Job: hold one M12 inductive switch upright beside a gripper body, so that it can look up at a target on the moving jaw.

The body's end face is vertical and 36 mm wide. It has two M5 threads, 7.3 mm deep, side by side and 20 mm apart. Use the line between them as zero height. The switch's axis must stand 19.5 mm out from the face, midway between the screws. The target's underside passes at 47.5 mm, and the switch is set by its own nuts.

The jaw's foot slides out over the bracket by up to 9.3 mm, at a height of 29.5 mm, and must not touch it. The load is only the switch and its cable. Coolant and chips are present. The same part must fit either end of the body. Volume is 300 a year.

A light switch needs only a simple angle. It is laser-cut from 2 mm S355, bent once and blackened, so no tool has to be paid for.

The upright leg is 28 mm high and 30 mm wide, with two 5.5 mm holes 20 mm apart. They are 5 mm above the lower edge, which leaves the M5 heads fully on the sheet. The shelf's top is then 23 mm above the screws, 6.5 mm under the sliding foot.

The shelf reaches 29.5 mm out. Its 12.5 mm hole, 19.5 mm from the body, lets the M12 barrel pass and leaves 3.75 mm to the outer edge. The inside bend radius equals the sheet thickness. The two outer corners are cut off by 7 mm. The shape is symmetrical, so it fits both ends of the body.

The model, in OpenSCAD:

```openscad
// Sensor bracket. Heights are from its lower edge, 5 mm below the line between the screws.

$fn = 96;

CLEARANCE = 5.5;  // M5
BRACKET_T = 2;
BRACKET_R = 2;
BRACKET_W = 30;
BRACKET_H = 28;
BRACKET_L = 29.5;
BRACKET_CORNER = 7;
BRACKET_HOLE_Y = 10;
BRACKET_HOLE_Z = 5;
SENSOR_D = 12.5;  // takes an M12 x 1 proximity switch
SENSOR_X = 19.5;

eps = 0.01;

// points of the bend, from angle a0 to a1 about its centre
function bend(r, a0, a1, steps = $fn / 4) = [
    for (i = [0 : steps])
        let (a = a0 + (a1 - a0) * i / steps)
        [-BRACKET_T - BRACKET_R + r * cos(a),
         BRACKET_H - BRACKET_T - BRACKET_R + r * sin(a)]
];

module section() {
    polygon(concat(
        [[0, 0]],
        bend(BRACKET_R + BRACKET_T, 0, 90),
        [[-BRACKET_L, BRACKET_H], [-BRACKET_L, BRACKET_H - BRACKET_T]],
        bend(BRACKET_R, 90, 0),
        [[-BRACKET_T, 0]]
    ));
}

module corner_cut() {
    translate([-BRACKET_L, BRACKET_W / 2, BRACKET_H - BRACKET_T - eps])
        linear_extrude(BRACKET_T + 2 * eps)
            polygon([
                [-eps, -BRACKET_CORNER - eps],
                [BRACKET_CORNER + eps, eps],
                [-eps, eps]
            ]);
}

module bracket() {
    difference() {
        rotate([90, 0, 0])
            linear_extrude(BRACKET_W, center = true)
                section();

        corner_cut();
        mirror([0, 1, 0]) corner_cut();

        translate([-SENSOR_X, 0, BRACKET_H - BRACKET_T - eps])
            cylinder(d = SENSOR_D, h = BRACKET_T + 2 * eps);

        for (y = [-BRACKET_HOLE_Y, BRACKET_HOLE_Y])
            translate([-BRACKET_T - eps, y, BRACKET_HOLE_Z])
                rotate([0, 90, 0])
                    cylinder(d = CLEARANCE, h = BRACKET_T + 2 * eps);
    }
}

bracket();
```
